A tracked underwater machine of 600 kg hangs from one crane hook. This part joins the hook to the chassis.

Datum: x forward from the rear face of the upper cross tube, z up from the floor.

- Upper tube: 40 mm square, z 416 to 456, under an 8 mm deck that may be slotted.
- Lower beam: 60 mm square with 7 mm corners, z 140 to 200, rear face at x -10.
- Centre of mass: about x -76, z 410.
- The hook's hole must clear the cover's roof at z 797 and take a 28 mm shackle pin.
- Cover's front wall: x -135, above the deck.
- A 25 mm arm pin at x -73, z 652 is drawn out sideways through this part. Its welded flag has a 21 mm radius round the pin and a 12 mm radius 36 mm away, downward and 20° to the rear.
- A second arm pin at x 17, z 512 is drawn out the same way, just ahead of this part. Its flag has the same shape, but points upward and 10° to the rear.
- Load: twice the weight, 11.8 kN. Fresh water, silt.
- 20 a year.

One upright plate can reach both chassis tubes and the hook without a joint, so I laser-cut it from 15 mm S355, weld it in and paint it. Its foot lies against the lower beam's rear face and sits on its top. Higher up it bears on the upper tube and passes through a 110 mm slot in the deck, so the pull goes into three welded places.

The 30 mm hole is at x -69, z 820, within 10 mm of the line above the centre of mass. The eye has a 38 mm radius. Beside the hole 2 x 23 x 15 = 690 mm² remain, and 11.8 kN gives 17 MPa.

The arm pin needs a window. I cut it to the outline of pin and flag with 3 mm to spare. At the pin's height legs of about 24 and 38 mm remain, or 930 mm², at 13 MPa. The rear leg narrows to 19 mm beside the flag, which is still ample. The rear edge stays 14 mm clear of the cover. Above the deck the front edge steps back to x -10, which leaves 6 mm beside the second pin's flag.

The part in build123d (millimetres):

```python
"""Lifting mast. Goes down through the deck, and is welded to it, to its front cross tube and to the front crossbeam.

The constants count x from 305 mm behind the brief's datum, and z from the floor.
The solid's origin is the centre of the hook's hole, on one face of the plate: x forward, y up, z through the plate to the machine's right.
"""

import math
from collections import namedtuple
from build123d import *

Lobe = namedtuple("Lobe", "x z r")  # an outline runs round this centre at radius r
DECK_Z = 464
NOTCH_X = 345
TUBE = (40, 3, 5)  # side, wall, corner radius
BEAM = (60, 4, 7)
BEAM_X, BEAM_Z = (-190, NOTCH_X - TUBE[0] / 2), 170
BEAM_TOP = BEAM_Z + BEAM[0] / 2
MAST_EYE = Lobe(236, 820, 38)
MAST_T = 15
MAST_W = 110
MAST_HOLE = 30
FLAG_ARM = 36
FOOT_PIN, BOOM_RAM = (232, 652), [(322, 512), (725, 982)]
STICK_RAM = [(580, 1076), (1208, 1280)]
BUCKET_RAM = [(1325, 1066), (1385, 540)]
FLAG_TURN = {FOOT_PIN: -110, BOOM_RAM[0]: 100, BOOM_RAM[1]: 20, STICK_RAM[0]: -30, STICK_RAM[1]: -60, BUCKET_RAM[0]: 200}


def polar(at, length, degrees):
    return (at[0] + length * math.cos(math.radians(degrees)), at[1] + length * math.sin(math.radians(degrees)))


def slope(a, b):
    return math.degrees(math.atan2(b[1] - a[1], b[0] - a[0]))


def rel(point, origin):
    return (point[0] - origin[0], point[1] - origin[1])


def contour(nodes, origin=(0, 0)):
    """A face through corners (x, y) or (x, y, fillet) and round Lobes, anticlockwise."""
    spots = [rel(n, origin) for n in nodes]
    radii = [n.r if isinstance(n, Lobe) else 0 for n in nodes]
    runs = []
    for a, b, ra, rb in zip(spots, spots[1:] + spots[:1], radii, radii[1:] + radii[:1]):
        heading = slope(a, b) - math.degrees(math.asin((rb - ra) / math.dist(a, b)))
        runs.append([polar(a, ra, heading - 90), polar(b, rb, heading - 90), heading])
    arcs = []
    for k, node in enumerate(nodes):
        before, after = runs[k - 1], runs[k]
        turn = (after[2] - before[2] + 180) % 360 - 180
        if isinstance(node, Lobe):
            arcs.append((before[1], polar(spots[k], node.r, before[2] - 90 + turn % 360 / 2), after[0]))
        elif len(node) > 2:
            back = node[2] * math.tan(math.radians(abs(turn) / 2))
            before[1], after[0] = polar(spots[k], -back, before[2]), polar(spots[k], back, after[2])
            sag = node[2] * (1 / math.cos(math.radians(turn / 2)) - 1)
            arcs.append((before[1], polar(spots[k], sag, before[2] + turn / 2 + math.copysign(90, turn)), after[0]))
    with BuildSketch() as sketch:
        with BuildLine():
            for start, end, _ in runs:
                Line(start, end)
            for arc in arcs:
                ThreePointArc(*arc)
        make_face()
    return sketch.sketch


def holes(d, spots, origin=(0, 0)):
    """Round holes in the sketch that is being drawn."""
    with Locations(*[rel(spot, origin) for spot in spots]):
        Circle(d / 2, mode=Mode.SUBTRACT)


CROSS_REAR = BEAM_X[1] - TUBE[0] / 2  # the rear face of the deck's front cross tube


def flag_screws(*pins):
    return [polar(pin, FLAG_ARM, FLAG_TURN[pin]) for pin in pins]


beam, back = BEAM_X[1] - BEAM[0] / 2, CROSS_REAR - MAST_W
low = BEAM_Z - BEAM[0] / 2 + BEAM[2]
with BuildPart() as mast:
    with BuildSketch():
        add(contour([(beam - 30, low, 10), (beam, low), (beam, BEAM_TOP), (CROSS_REAR, BEAM_TOP), (CROSS_REAR, DECK_Z + 4), (CROSS_REAR - 10, DECK_Z + 24, 30), (CROSS_REAR - 10, FOOT_PIN[1], 300), MAST_EYE,
                     (back - 12, FOOT_PIN[1], 300), (back, DECK_Z + 20), (back, DECK_Z - 30, 60)], MAST_EYE))
        holes(MAST_HOLE, [(0, 0)])
        add(contour([Lobe(*FOOT_PIN, 24), Lobe(*flag_screws(FOOT_PIN)[0], 15)], MAST_EYE), mode=Mode.SUBTRACT)  # the boom's foot pin comes out through it
    extrude(amount=MAST_T)

result = mast.part
```
